Under a 20 mm thick carriage plate, something must hold a planetary reducer whose pinion drives along a rack. Take the pinion's axis and the carriage's underside as datum. The reducer stands up through an 86 mm hole in the carriage. It has a 60 mm pilot, 3 mm long, and four M6 threads on a 70 mm circle, and its 34 mm pinion hub points down. The rack's top lies 21 mm below the datum, from 19 to 43 mm behind the axis; a guide block begins 51 mm behind it. M8 screws come down through slots in the carriage, 48 mm to either side and 30 mm before and behind, and let the drive shift 2 mm each way to set the tooth mesh. At peak the teeth push with 3.4 kN. 150 a year.

Height is scarce: only 21 mm lie between the carriage and the rack, and the reducer's screw heads must fit there too. A 12 mm plate plus a 6 mm M6 head makes 18 mm, which leaves 3 mm over the rack.

I mill it from mild steel, because the M8 threads are loosened and tightened whenever the mesh is reset. They run through the full 12 mm.

The plate is 92 mm deep. Its rear edge, 46 mm from the axis, stays 3 mm off the guide block even when it is shifted back by 2 mm. At 124 mm long, it has 14 mm of metal beyond the M8 centres.

A recess 60 mm across and 3.5 mm deep centres the reducer and clears the end of its pilot. Below it, a 44 mm hole leaves 5 mm all round the pinion's hub.

The part in CadQuery (millimetres):

```python
"""X motor plate."""

import cadquery as cq

CLEARANCE = {3: 3.4, 4: 4.5, 5: 5.5, 6: 6.6, 8: 9, 10: 11}

X_PLATE = (124, 92, 12)
X_PLATE_BOLTS = [(x, y) for x in (-48, 48) for y in (-30, 30)]


def make_x_motor_plate():
    w, d, t = X_PLATE
    return (
        cq.Workplane("XY")
        .rect(w, d)
        .extrude(-t)
        .edges("|Z")
        .fillet(6)
        .faces(">Z")
        .workplane(origin=(0, 0, 0))
        .cboreHole(44, 60, 3.5)  # pilot of the size 80 reducer
        .polarArray(70 / 2, 45, 360, 4)
        .hole(CLEARANCE[6])
        .pushPoints(X_PLATE_BOLTS)
        .hole(8)
    )


result = make_x_motor_plate()
```
